Please design the layer that carries heat from a processor's lid to the heat sink above it. The lid is a flat metal square of 24 mm with 1 mm corner radii; take its centre as the datum. The sink's face is flat and overlaps the lid on every side.

Two springs press the sink down with 23 N in all, and nothing else sets its height, so the layer carries that load for the life of the card. It must make up for small errors in flatness. The processor gives off 11 W, and no more than 6 K may be lost across the layer. Nothing may spill over the lid's edge onto the board. It has to stay on the sink while the sink is lowered into place. Lid temperature is up to 90 °C. We build 200,000 cards a year, with one layer each.

Grease would conduct well but can creep over the lid's edge, and it is messy to apply on a line. I use a pad of ceramic-filled silicone sheet instead. It is soft enough to follow both faces, and its own tack holds it on the sink.

The pad is 22 mm square, so it stays 1 mm inside the lid all round and has room to spread when pressed. At 0.5 mm, a stock thickness, and 3 W/m·K, the loss is 11 × 0.0005 / (3 × 0.022²) = 3.8 K, inside the 6 K allowed. The springs press it with 23 / 484 = 0.05 MPa.

It is cut with a steel-rule die, which suits a plain outline; the corners have a 1 mm radius.

The model, in CadQuery:

```python
"""Thermal pad."""

import cadquery as cq

PAD_W, PAD_T, PAD_R = 22, 0.5, 1  # the pad is drawn and fitted at its stock thickness

result = (
    cq.Workplane("XY")
    .box(PAD_W, PAD_W, PAD_T, centered=(True, True, False))
    .edges("|Z")
    .fillet(PAD_R)
)
```
